Cables leave a robot's motor hood through a spout that faces the flat back of the turret's neck, and the gap between the two must be closed to IP54. Measured from the middle of the cable opening, the spout is 56 mm wide inside, its roof is 28 mm up with 12 mm inner corners, its wall is 8 mm thick, and it is open at the bottom down to a flat sill 45 mm below. The neck lies parallel to the spout's end, 7 mm away. The hood is lowered over cables that are already in place, so the seal, which is glued to the spout's end, slides down the neck's face with it. Quantity is 150 a year, at up to 45 °C.

Because the hood comes down over the cables, the seal can't be a closed ring. It is an upside-down U, open at the bottom like the spout.

Closed-cell foam 10 mm thick is squeezed by 30% in the 7 mm gap. That is enough to follow two rough faces, and still soft enough to slide down the neck. The legs are 11 mm wide. Their inner edge is flush with the 56 mm opening, so nothing hangs into the cables' way, and they reach 3 mm past the spout's wall outside. Being wider than they are thick, they resist rolling over as the hood slides.

Overall it is 78 mm wide and 86 mm high. Legs that end level with the sill are too short: nothing squeezes their ends, which stand up to 0.3 mm clear of the sill because the neck leans a little, and the gap isn't closed to IP54 there. So the legs are 2 mm longer than that, and the hood presses them onto the sill. The spout's walls stop 1 mm above the sill, where the foam doesn't reach under them, so a bead of silicone is laid on the sill under each wall just before the hood comes down.

The seal is laser-cut from sheet in one piece, so the corners have no joints.

The model, in OpenSCAD:

```openscad
// Hood gasket, drawn where it sits on the robot: Z is up and X points from the hood to the neck.
//
// The middle of the cable opening, on the neck's face, is at (40.6, 0, 234).

$fn = 96;

DECK_Z1 = 185;
HARNESS_WINDOW = [56, 56, 234];  // wide, high, middle
SILL = 189;  // under the hood's spout, whose slot is open to the rim

// the back of the neck
NECK_FACE = [40.6, 0, HARNESS_WINDOW[2]];
NECK_X = [0.035, 1, 0] / norm([0.035, 1, 0]);
NECK_Z = [1, -0.035, -0.041] / norm([1, -0.035, -0.041]);
NECK_Y = cross(NECK_Z, NECK_X);

GASKET_WIDE = 11;
GASKET_THICK = 10;
GASKET_GAP = 7;
GASKET_PRESS = 2;  // the legs reach this far below the sill's level, so that it squeezes their ends

// Places its children on the neck's face, with their z along the face's normal.
module on_neck_face() {
    multmatrix([
        [NECK_X[0], NECK_Y[0], NECK_Z[0], NECK_FACE[0]],
        [NECK_X[1], NECK_Y[1], NECK_Z[1], NECK_FACE[1]],
        [NECK_X[2], NECK_Y[2], NECK_Z[2], NECK_FACE[2]],
        [0, 0, 0, 1]
    ])
        children();
}

// The outline of the harness window, drawn down to that height.
module harness_slot(low, grow = 0) {
    u = HARNESS_WINDOW[0] / 2 + grow;
    v = HARNESS_WINDOW[1] / 2 + grow;
    bottom = low - HARNESS_WINDOW[2];
    r = 12 + grow;
    hull() {
        for (side = [-1, 1])
            translate([side * (u - r), v - r])
                circle(r);
        translate([-u, bottom])
            square([2 * u, v - r - bottom]);
    }
}

module hood_gasket() {
    // as cut; the neck and the sill squeeze it
    on_neck_face()
        translate([0, 0, -GASKET_GAP])
            linear_extrude(GASKET_THICK)
                difference() {
                    harness_slot(SILL - GASKET_PRESS, GASKET_WIDE);
                    harness_slot(DECK_Z1);
                }
}

hood_gasket();
```
